Ten small wheels carry a 37 kg solar-panel crawler on its belts, so we need 3,000 a year.

Each turns on a fixed 12 mm axle. From the axle's 16 mm shoulder there are 30.2 mm of free length before the next part. The belt's inner face runs 25 mm from the axle's centre. It is smooth over a lane 32 mm wide, and a guide rib 10 mm wide and 6 mm high stands in the middle of that lane, 15 mm from the shoulder. The wheel has to keep the belt in line by that rib.

At the front, one wheel runs between two pulley rims that are 32 mm apart, and it mustn't touch them. When the robot balances on an edge with 3 kg of supply hose on it, one wheel can carry 196 N. Top speed is about 245 rpm, in water and grit, and nobody will grease anything.

At 3,000 a year a moulding tool is worth a thought. But this wheel has 11 mm of solid material round its bearings, which would sink in a mould and have to be cored out, leaving pockets for grit. I turn it from acetal rod, which takes up little water and needs no coating.

The wheel is 50 mm across to meet the belt and 30 mm wide. That fits the axle and leaves 1 mm to each pulley rim. A groove 11 mm wide and 6.5 mm deep gives the rib 1 mm of side play and 0.5 mm under its tip.

Two sealed 6001 bearings, 28 × 8 mm, go in from the ends, so nothing needs greasing. Their seats are 27.76 mm. Acetal is soft and grows when warm, so it needs more interference than metal. The seat outgrows the steel ring by about 0.0028 mm per degree, so 0.08 mm would be gone near 50 °C, and panels in the sun reach 60 °C and more. Acetal also slackens under a lasting press, faster when hot, and if a third of the interference goes that way, even 0.16 mm leaves the rings loose at about 58 °C. Of the 0.24 mm here, 0.16 mm would then remain, which keeps them tight to about 77 °C. It stretches the seat by 0.9%, which acetal bears. But the third is my assumption. So before we turn the first 3,000, a few wheels with their bearings in must spend some weeks at 70 °C, and the rings must still be tight at that heat. Between them a 24 mm bore leaves two shoulders for the outer rings and room for a spacer between the inner ones. Under the groove 6.5 mm of wall remain.

The model, in CadQuery:

```python
"""Road wheel. It turns on two sealed bearings; the belt's guide rib runs in its groove."""

import cadquery as cq

LEAD_IN = 0.5
TIGHT_PLASTIC = 0.24  # comes off the diameter of a bearing's seat in acetal, which outgrows the steel ring in the sun
HUB_W = 30
GUIDE_W = 10
GUIDE_H = 6
WHEEL_D = 50
GROOVE_W = GUIDE_W + 1
WHEEL_GROOVE_D = WHEEL_D - 2 * GUIDE_H - 1
B6001 = (12, 17.1, 28, 8)
BETWEEN_BEARINGS = 24
WHEEL_SEAT = (B6001[2] - TIGHT_PLASTIC, B6001[3])

groove = (
    cq.Workplane("XY", origin=(0, 0, (HUB_W - GROOVE_W) / 2))
    .circle(WHEEL_D)
    .circle(WHEEL_GROOVE_D / 2)
    .extrude(GROOVE_W)
)

wheel = (
    cq.Workplane("XY")
    .circle(WHEEL_D / 2)
    .circle(BETWEEN_BEARINGS / 2)
    .extrude(HUB_W)
    .faces("<Z").workplane().hole(*WHEEL_SEAT)
    .faces(">Z").workplane().hole(*WHEEL_SEAT)
    # a lead-in on both ends and on the step between the bearings
    .edges(cq.selectors.RadiusNthSelector(0)).chamfer(LEAD_IN)
    .faces("<Z or >Z").edges().chamfer(LEAD_IN)
    .cut(groove)
)

result = wheel
```
